We need the middle floor of a mobile robot's base, 2,000 a year. Datum: its centre, x to the side, y to the rear.

Four M6 posts hold it from below at (±75, -125) and (±100, 112). Four more stand on it at (±90, -135) and (±90, 141), each pressing with up to 400 N.

On top come a laser scanner at (0, -192), with M3 threads at ±19 each way and a 13.2 mm plug beneath; a camera bracket with M4 screws at (±50, -212); and M4 standoffs at (±185, 32) and (±130, ±190). The bracket dips past the front edge: keep clear ahead of y -232 over 92 mm of width.

Cable trunks pass at (±50, -50) and sensor leads at (±62, -180), in grommets for 25 mm holes. A hand must reach the computer below, around (0, -116).

The housing leaves 480 x 500 mm, corners 70. Keep it light.

The posts above and below don't line up. At the rear they are 31 mm apart, so 400 N bends the plate with 12.4 N m. Over a 60 mm strip, less the 7 mm screw hole, 6 mm of thickness gives about 39 MPa, which 5052 aluminium carries easily. Steel of that thickness would add over 6 kg.

All detail lies in the flat, so the plate is laser cut and only the two bracket holes are tapped M4. It measures 464 x 476 mm with 62 mm corners, inside the housing all round.

Post holes are 7 mm for M6, to take up scatter between the two sets. A 96 mm wide notch, 7 mm deep, lets the camera bracket dip past the front edge. The hand window is 110 x 80 mm with 15 mm corners and fits between the front posts. The scanner's plug passes a 16 mm hole, and the four grommet holes are 25 mm.

The model, in CadQuery:

```python
"""Middle plate."""

import cadquery as cq

SIDES = (1, -1)
CORNERS = ((1, -1), (-1, -1), (-1, 1), (1, 1))


def four(x, y):
    return [(i * x, j * y) for i, j in CORNERS]


def two(x, y):
    return [(i * x, y) for i in SIDES]


CLEAR = {2.9: 3.4, 3: 3.4, 3.5: 4, 4: 4.5, 5: 5.5, 6: 6.6}  # clearance holes
CAP_SCREWS = two(185, 32) + four(130, 190)  # for the M4 standoffs
TRAY_Y = 2
RAIL_L = 396
MIDDLE = (464, 476, 62)
PLATE_T = 6
PILLARS = two(75, -125) + two(100, 112)
TRUNK_HOLES = two(50, -50)
GROMMET_HOLE = 25
HAND_WINDOW, HAND_WINDOW_Y = (110, 80, 15), -116  # in the middle plate: a hand reaches the computer's sockets through it
LIDAR_Y = -192
LIDAR_SCREWS = four(19, 19)
POD_BRACKET_SCREWS = two(50, -212)
POD_TONGUE = 46
LEAD_HOLES, PLUG_HOLE = two(62, -180), 16  # the USB C plugs of lidar and cameras, 13.2 across their corners, pass their plates
TUBE = (20, 30)
SILL_X = 90
TOE_SCREW_Y = 90
PEG_L = 14
RAIL_PLAY = 2
FRAME_OFF = RAIL_L / 2 + PEG_L + TUBE[1] / 2
COLUMN_Y, POST_Y = TRAY_Y - FRAME_OFF, TRAY_Y + FRAME_OFF + RAIL_PLAY
MID_Y, HALF_SPAN = (POST_Y + COLUMN_Y) / 2, (POST_Y - COLUMN_Y) / 2
GAP_PILLARS = [(x, MID_Y + y) for x, y in four(SILL_X, HALF_SPAN - TOE_SCREW_Y)]

MIDDLE_HOLES = [(PILLARS + GAP_PILLARS, CLEAR[6] + 0.4), (CAP_SCREWS, CLEAR[4]), (TRUNK_HOLES + LEAD_HOLES, GROMMET_HOLE), ([(0, LIDAR_Y)], PLUG_HOLE)]
MIDDLE_TAPS, LIDAR_HOLES = [(POD_BRACKET_SCREWS, 4)], [(x, LIDAR_Y + y) for x, y in LIDAR_SCREWS]

t = PLATE_T
holes = MIDDLE_HOLES + MIDDLE_TAPS + [(LIDAR_HOLES, CLEAR[3])]


def rounded_plate(length, width, radius):
    return cq.Workplane("XY").rect(length, width).extrude(t).edges("|Z").fillet(radius)


result = (
    rounded_plate(*MIDDLE)
    .cut(rounded_plate(2 * POD_TONGUE + 4, 14, 3).translate((0, -MIDDLE[1] / 2, 0)))  # room for the camera bracket
    .cut(rounded_plate(*HAND_WINDOW).translate((0, HAND_WINDOW_Y, 0)))
)

for points, d in holes:
    result = result.cut(cq.Workplane("XY").pushPoints(points).circle(d / 2).extrude(t))
```
